A plastic handle is fixed through the glass of an oven door. Glass must not touch the hard handle or its boss. Measure from the centre of the hole in the glass.

- Glass: 3 thick, with a hole 11 in diameter.
- Handle foot: 30 long and 22 high, reaching 6 toward the door's middle and 24 toward its side. It stands 1 off the glass.
- Handle boss: up to 8.5 in diameter. It passes through the hole and bears on a metal spacer behind, which takes the screw's force.
- The pad has to stay in place while the handle is fitted.
- Up to 120 °C, with grease and washing-up water.
- Two per door, 200,000 a year, for left and right ends.

Because the boss and spacer take the clamping force, the pad only has to keep glass and plastic apart. A soft piece that fills the gap is enough, and silicone stands the heat, grease and water.

The flat part is 1 mm thick and matches the foot's 30 × 22 mm outline, so no edge of the handle meets the glass. A sleeve 10.9 mm outside and 8.6 mm inside lines the hole and keeps the pad from shifting while the handle goes on. The sleeve is 2.8 mm long, 0.2 mm less than the glass, so it cannot be pinched against the spacer.

The outline is symmetrical about its long axis. Turned half round, the same pad fits the other end of the handle, and one compression mould makes both.

CAD program (CadQuery, mm):

```python
"""Handle pad. Lies under a foot of the handle and lines the hole in the pane; z runs into the glass."""

import cadquery as cq

PANE_T = 3
HANDLE_HALF = 345
HANDLE_H = 22
HANDLE_FOOT = 30
HANDLE_SCREW_X = 321
PAD_T = 1
PANE_HOLE = 11

pad = (
    cq.Workplane("XY")
    .center(HANDLE_HALF - HANDLE_FOOT / 2 - HANDLE_SCREW_X, 0)
    .rect(HANDLE_FOOT, HANDLE_H)
    .extrude(-PAD_T)
    .edges("|Z")
    .fillet(1.5)
    .faces(">Z")
    .workplane(origin=(0, 0, 0))
    .circle(PANE_HOLE / 2 - 0.05)
    .extrude(PANE_T - 0.2)
    .faces(">Z")
    .workplane(origin=(0, 0, 0))
    .hole(8.6)
)

result = pad
```
